- Drives the rod of a double-acting gripper cylinder, bore 31.75 mm, at up to 6.9 bar: 546 N up, 512 N down.
- Datum: the lower stop face. The upper stop face is 14.6 mm above it, and the stroke between them must be 5.55 mm.
- Rod: 7.94 mm, hardened, tapped M4 in its end. In the top position it reaches 3.3 mm below the upper stop. Air must not leak along its screw; an O-ring 4 × 1 is available.
- Running parts: O-ring 28.3 × 1.78 and a guide strip 2 mm wide, 1.5 mm thick.
- A ring magnet, 29 × 22 × 1.5 mm, travels with the piston for outside switches.
- The lower stop is the floor of a dish 29.8 mm across and 1.1 mm deep.
- Two million cycles a year, greased for life. 400 a year.

Stops and stroke give the height: 14.6 − 5.55 = 9.05 mm. Bosses of 16 mm meet the stops at both ends, so the rim and the magnet never strike.

I turn it from 7075-T6 and hard anodise it. Rim, grooves and rod seat come from one chucking, which keeps them concentric. The rim is 31.45 mm, 0.15 mm clear of the bore all round. Only the seal and the guide strip touch the cylinder. Both grooves have a 28.65 mm floor, so the strip stands 0.1 mm proud and the O-ring is squeezed from 1.78 to 1.55 mm.

The rod enters an 8 mm seat, 3.3 mm deep. Under it a 0.8 mm gland squeezes the small O-ring. An M4 countersunk screw comes from below, its head sunk in the lower boss. Closing pulls it with 512 N, or 58 MPa on 8.78 mm².

The magnet is centred on a 21.8 mm step, 0.5 mm above the stop face.

The model, in CadQuery:

```python
"""Piston."""

import cadquery as cq

M4_CLEAR = 4.3
EDGE, FINE_EDGE = 0.3, 0.15  # lead-ins and broken edges
PISTON_STROKE = 5.55
BORE_D = 31.75  # H7, polished to Ra 0.3 after anodising
BORE_TOP = 19.5
COUNTERSINK_D = 8.6
CAP_FLOOR = 4.9
PISTON_D = BORE_D - 0.3  # only its guide band and its seal touch the bore
PISTON_H = BORE_TOP - CAP_FLOOR - PISTON_STROKE
PISTON_STOP_D = 16  # the bosses that meet the lower and upper stops
PISTON_RIM = (2, 8.75)
PISTON_GROOVE_D = 28.65
SEAL_GROOVE_Z, SEAL_GROOVE_W = 2.8, 2.3  # for an O-ring AS568-024
BAND_W = 2
BAND_GROOVE_Z, BAND_GROOVE_W = 5.85, BAND_W + 0.1
MAGNET_BORE = 22
MAGNET_T = 1.5
MAGNET_SEAT_D, MAGNET_Z = MAGNET_BORE - 0.2, PISTON_RIM[0] - MAGNET_T
ROD_SEAT_D, ROD_SEAT_DEPTH = 8, 3.3
GLAND_D, GLAND_DEPTH = 6.3, 0.8  # for an O-ring 4 x 1 under the rod
PISTON_SCREW_SUNK = 0.2

low, high = PISTON_RIM
piston = (
    cq.Workplane("XY", origin=(0, 0, low))
    .circle(PISTON_D / 2)
    .extrude(high - low)
    .edges("%CIRCLE")
    .chamfer(FINE_EDGE)
    .union(cq.Workplane("XY").circle(PISTON_STOP_D / 2).extrude(PISTON_H))
    .union(
        cq.Workplane("XY", origin=(0, 0, MAGNET_Z))
        .circle(MAGNET_SEAT_D / 2)
        .extrude(MAGNET_T)
    )
)

# Grooves for the seal and the guide band
for z, width in ((SEAL_GROOVE_Z, SEAL_GROOVE_W), (BAND_GROOVE_Z, BAND_GROOVE_W)):
    piston = piston.cut(
        cq.Workplane("XY", origin=(0, 0, z))
        .circle(BORE_D / 2)
        .circle(PISTON_GROOVE_D / 2)
        .extrude(width)
    )

# Seat for the rod, gland for its seal, countersink for the screw
piston = (
    piston.faces(">Z")
    .workplane(origin=(0, 0, PISTON_H))
    .cskHole(ROD_SEAT_D, ROD_SEAT_D + 2 * EDGE, 90, depth=ROD_SEAT_DEPTH)
    .faces(">Z")
    .workplane(origin=(0, 0, PISTON_H))
    .hole(GLAND_D, depth=ROD_SEAT_DEPTH + GLAND_DEPTH)
    .faces("<Z")
    .workplane(origin=(0, 0, 0))
    .cskHole(M4_CLEAR, COUNTERSINK_D + 2 * PISTON_SCREW_SUNK, 90)
)

result = piston
```
